This is the large pulley of the first reduction in an electric helicopter. Every gram in it is flown, and it turns at 4,600 rpm.

- Belt: HTD 5M, 20 wide. The small pulley has 18 teeth and flanges on both sides; the ratio must be 2.78.
- It sits on a steel ring of 31.97 diameter, against a 35 mm collar at its lower face. The seat is 24 long.
- A key, 3 wide and 18 long, stands 1.2 out of the ring. It starts 2 above the collar.
- Torque 8.3 N m, with peaks of 13.9 N m.
- Dust and spray mist reach it.
- Needed: 200 a year.

A ratio of 2.78 on 18 teeth gives 50 teeth and an outside diameter of 78.4 mm. The small pulley's flanges already guide the belt, so this one has none, and its grooves are open at both ends for the cutter. It is 22 wide, 1 mm more than the belt at each side. The mouths of the grooves are rounded to 0.4 mm, as a standard HTD 5M cutter leaves them; sharp ones would cut into the roots of the belt's teeth.

The blank is turned from 7075, and most of its web is then milled away. Five spokes, 3 mm thick and as deep as the pulley, join the hub to a rim with 2.5 mm under the grooves. At 13.9 N m each spoke takes 81 N at the rim; over 15 mm that bends it at 37 MPa at most.

The bore is 32 mm, which leaves 0.03 for adhesive, with a broached keyway 1.4 deep. It lies at the foot of a spoke, where the hub is backed up. The key presses on its flank with 870 N / (1.2 × 15) = 48 MPa.

The part is hard-anodised, 25 µm thick: if it were bare, dust would wear its teeth, and spray mist would pit them. The bore and keyway are masked, as the layer would take most of the 0.03 left for adhesive.

The model, in build123d:

```python
"""Counter pulley, hard-anodised except in its bore and keyway. z = 0 is the middle of its width; its lower face, which meets the collar, is at z = -11."""

import math
from build123d import *

LEAD = 0.4  # lead-in of seats and shaft ends
BELT_PITCH = 5
BELT_LAND = 0.57
GROOVE_D, GROOVE_DEPTH = 3.3, 2.2
GROOVE_MOUTH = 0.4  # rounding of the grooves' mouths, which spares the roots of the belt's teeth


def chamfered(profile):
    """The points (r, z) of a profile; a third number is the chamfer of that corner."""
    points = []
    for k, corner in enumerate(profile):
        here = Vector(corner[:2])
        if len(corner) == 2:
            points.append(corner)
        for neighbour in (profile[k - 1], profile[(k + 1) % len(profile)]) * (len(corner) - 2):
            point = here + (Vector(neighbour[:2]) - here).normalized() * corner[2]
            points.append((point.X, point.Y))
    return points


def section(profile):
    """The half section of a turned piece, to be revolved about z."""
    with BuildSketch(Plane.XZ) as half:
        with BuildLine():
            Polyline(*chamfered(profile), close=True)
        make_face()
    return half.sketch


COUNTER_PULLEY_TEETH = 50
MAIN_BELT_WIDTH = 20
KEY = (3, 3, 18)  # DIN 6885 A
CLUTCH_RACE = (32, 26)


def pitch_radius(teeth):
    return teeth * BELT_PITCH / (2 * math.pi)


def pulley_radius(teeth):
    return pitch_radius(teeth) - BELT_LAND


def pulley_outline(teeth):
    with BuildSketch() as outline:
        Circle(pulley_radius(teeth))
        with PolarLocations(pulley_radius(teeth) - GROOVE_DEPTH + GROOVE_D / 2 + 1, teeth):
            SlotCenterToCenter(2, GROOVE_D, mode=Mode.SUBTRACT)
    return outline.sketch


def spoke_windows(hub, rim, spokes, width):
    with BuildSketch() as windows:
        Circle(rim)
        Circle(hub, mode=Mode.SUBTRACT)
        with PolarLocations(rim / 2, spokes):
            Rectangle(rim + 2, width, mode=Mode.SUBTRACT)
        fillet(windows.vertices(), 3.5)
    return windows.sketch


COUNTER_WIDTH = MAIN_BELT_WIDTH + 2
COUNTER_BORE = CLUTCH_RACE[0]
COUNTER_PULLEY_PROFILE = [(COUNTER_BORE / 2, -COUNTER_WIDTH / 2, LEAD), (pulley_radius(COUNTER_PULLEY_TEETH), -COUNTER_WIDTH / 2),
                          (pulley_radius(COUNTER_PULLEY_TEETH), COUNTER_WIDTH / 2), (COUNTER_BORE / 2, COUNTER_WIDTH / 2, LEAD)]
KEYWAY_TOP = COUNTER_BORE / 2 + 1.4

with BuildPart() as pulley:
    revolve(section(COUNTER_PULLEY_PROFILE), Axis.Z)
    extrude(pulley_outline(COUNTER_PULLEY_TEETH), amount=20, both=True, mode=Mode.INTERSECT)
    extrude(spoke_windows(KEYWAY_TOP + 2, 34.5, 5, 3), amount=COUNTER_WIDTH / 2, both=True, mode=Mode.SUBTRACT)
    Box(KEYWAY_TOP, KEY[0], COUNTER_WIDTH, align=(Align.MIN, Align.CENTER, Align.CENTER), mode=Mode.SUBTRACT)
    mouths = pulley.edges().filter_by(Axis.Z).filter_by(lambda edge: edge.center().length > pulley_radius(COUNTER_PULLEY_TEETH) - 0.1)
    fillet(mouths, GROOVE_MOUTH)

result = pulley.part
```
